This is the lower plate of a cargo quadcopter's frame. It holds four arm clamps and the electronics. Datum: craft centre, nose towards −y, arms at 44° to the x axis; mm.
- Each clamp has M3 threads at radii 126.5 and 142, and 4 mm pins at radius 134, all 11 either side of the arm's line. An M5 thread at radius 130 and a 7 mm bolt head at 138 must be reached from below.
- M3 screws: speed controller (±27, ±10) and (0, ±61.5); regulator (62 and 88, ±23); transmitter (−62 and −82, ±10); tail posts (±36, 121).
- 2.2 mm camera screws: (±10.5, −120.5), (±14.5, −135.5). The 14 mm lens ends at y −140.5 and needs a free view.
- 40 mm straps pass fore and aft at (±49, ±44).
- Each arm pulls 630 N in the plate's plane.
- Live boards stand 5 and 6 mm above.
- 400 a year.

The plate has to locate four arms, insulate the boards and let straps through. I rout it from 3 mm phenolic laminate: it doesn't conduct, and one program cuts the outline and every opening without tooling.

The arm's pull is the main load. Two 4 mm pins share 630 N, so they bear on the laminate at 630 / (2 x 4 x 3) = 26 MPa, which it stands easily. Their holes are 4.05 mm, much closer than the 3.4 mm holes for M3 screws, so the pins take the load first.

Ears run out to 151.5 mm, which leaves 9.5 mm beyond the centres of the outer clamp screws. Between them the sides draw in to a 186 mm waist with wide curves. Under each clamp an 8 mm slot bares both the bolt head and the M5 thread. The strap slots are 45 x 9 mm with round ends. The nose ends just behind the front of the lens, and has a notch 19 mm wide below it.

The part in CadQuery (millimetres):

```python
"""Bottom plate."""

from math import cos, radians, sin
import cadquery as cq

ARM_ANGLE = 44
CW, CCW = -1, 1
ARMS = [("front left", -ARM_ANGLE, CW, 0), ("front right", 180 + ARM_ANGLE, CCW, 0),
        ("rear right", 180 - ARM_ANGLE, CW, 4), ("rear left", ARM_ANGLE, CCW, -10)]
PLATE_T = 3
CLEAR = {2: 2.4, 3: 3.4, 4: 4.5, 5: 5.2}
PLATE_END, WAIST_X, WAIST_Y, WAIST_R = 140, 93, 50, 150
NOTCH_W, NOTCH_DEPTH, NOSE_W = 19, 10, 76
BAY_X, BAY_Y, BAY_R = 62, 110.5, 28
EAR_R, EAR_W, EAR_CORNER = 151.5, 31, 3
CORNER_SCREW_R = 130
STRAP_X, STRAP_Y, STRAP_L, STRAP_W = 49, 44, 45, 9
SLANT_X, SLANT_Y, SLANT_L, SLANT_W, SLANT_ANGLE = 53.5, 73.5, 32, 11, -56
PORT_Y, PORT_L, PORT_W, PORT_R = 81, 28, 9, 3
BOLT_ACCESS_D, DOWEL_HOLE = 8, 4.05  # in the bottom plate
ROOT_MOUTH_R = 167
ROOT_BOLT = 29
FOOT_FROM_MOUTH = (25, 40.5)
FOOT_Y = 11
DOWEL_FROM_MOUTH = 33
ESC_SCREW_X = 27
ESC_SCREW_Y = 10
TONGUE_SCREW_Y = 61.5
REG_X = 75
REG_SCREWS = (26, 46)
VTX_X = -72
VTX_SQUARE = 20
BRACKET_SCREW, TOE_SCREW = (10.5, -120.5), (14.5, -135.5)
HOLDER_Y = 121
HOLDER_POST_X = 36


def turn(x, y, angle):
    a = radians(angle)
    return x * cos(a) - y * sin(a), x * sin(a) + y * cos(a)


def four(x, y):
    """A point and its mirror images, in the order of the arms."""
    return [(x, -y), (-x, -y), (-x, y), (x, y)]


ESC_HOLES, TONGUE_HOLES = four(ESC_SCREW_X, ESC_SCREW_Y), [(0, side * TONGUE_SCREW_Y) for side in (-1, 1)]
REG_HOLES = four(REG_SCREWS[0] / 2, REG_SCREWS[1] / 2)
VTX_HOLES = four(VTX_SQUARE / 2, VTX_SQUARE / 2)
CLAMP_FEET = [(-x, side * FOOT_Y) for x in FOOT_FROM_MOUTH for side in (-1, 1)]
FOOT_HOLES = [turn(ROOT_MOUTH_R + x, y, arm[1]) for arm in ARMS for x, y in CLAMP_FEET]
CLAMP_DOWELS = [(-DOWEL_FROM_MOUTH, side * FOOT_Y) for side in (-1, 1)]
DOWEL_HOLES = [turn(ROOT_MOUTH_R + x, y, arm[1]) for arm in ARMS for x, y in CLAMP_DOWELS]
STANDOFF_HOLES = [(side * HOLDER_POST_X, HOLDER_Y) for side in (-1, 1)]
BRACKET_HOLES = [(side * x, y) for x, y in (BRACKET_SCREW, TOE_SCREW) for side in (-1, 1)]
BOTTOM_M3_HOLES = [*FOOT_HOLES, *ESC_HOLES, *TONGUE_HOLES, *STANDOFF_HOLES, *((REG_X + x, y) for x, y in REG_HOLES), *((VTX_X + x, y) for x, y in VTX_HOLES)]


def near(plate, points):
    """The upright edges of a plate that lie nearest to the points."""
    upright = plate.edges("|Z")
    return [upright.edges(cq.selectors.NearestToPointSelector((x, y, PLATE_T / 2))).val() for x, y in points]


def plate_blank():
    ear = [turn(EAR_R, side * EAR_W / 2, ARM_ANGLE) for side in (1, -1)]
    quarter = [((NOTCH_W / 2, PLATE_END), EAR_CORNER), ((NOSE_W / 2, PLATE_END), 2 * EAR_CORNER), ((BAY_X, BAY_Y), BAY_R),
               (ear[0], EAR_CORNER), (ear[1], EAR_CORNER), ((WAIST_X, WAIST_Y), WAIST_R)]
    half = [((0, PLATE_END - NOTCH_DEPTH), EAR_CORNER), *quarter, *(((x, -y), r) for (x, y), r in reversed(quarter))]
    corners = half + [((-x, -y), r) for (x, y), r in half]
    plate = cq.Workplane("XY").polyline([point for point, _ in reversed(corners)]).close().extrude(PLATE_T)
    for radius in sorted({r for _, r in corners}):
        plate = plate.newObject(near(plate, [point for point, r in corners if r == radius])).fillet(radius)
    return plate


def cut_slots(plate):
    """The openings that both plates have, so that straps and ties pass straight through."""
    plate = plate.cut(cq.Workplane("XY").pushPoints(four(STRAP_X, STRAP_Y)).slot2D(STRAP_L, STRAP_W).extrude(PLATE_T))
    for x, y in four(SLANT_X, SLANT_Y):
        angle = SLANT_ANGLE if x * y > 0 else -SLANT_ANGLE
        plate = plate.cut(cq.Workplane("XY").center(x, y).slot2D(SLANT_L, SLANT_W, angle).extrude(PLATE_T))
    for y in (PORT_Y, -PORT_Y):
        plate = plate.cut(cq.Workplane("XY").center(0, y).rect(PORT_L, PORT_W).extrude(PLATE_T).edges("|Z").fillet(PORT_R))
    return plate


def cut_bolt_access(plate):
    """Under each clamp, a slot lays bare the cross bolt's head and the payload thread."""
    inner, outer = CORNER_SCREW_R, ROOT_MOUTH_R - ROOT_BOLT
    for _, heading, _, _ in ARMS:
        x, y = turn((inner + outer) / 2, 0, heading)
        slot = cq.Workplane("XY").center(x, y).slot2D(outer - inner + BOLT_ACCESS_D, BOLT_ACCESS_D, heading)
        plate = plate.cut(slot.extrude(PLATE_T))
    return plate


part = cut_bolt_access(cut_slots(plate_blank()))
for holes, d in ((BOTTOM_M3_HOLES, CLEAR[3]), (DOWEL_HOLES, DOWEL_HOLE), (BRACKET_HOLES, CLEAR[2])):
    part = part.cut(cq.Workplane("XY").pushPoints(holes).circle(d / 2).extrude(PLATE_T))

result = part
```
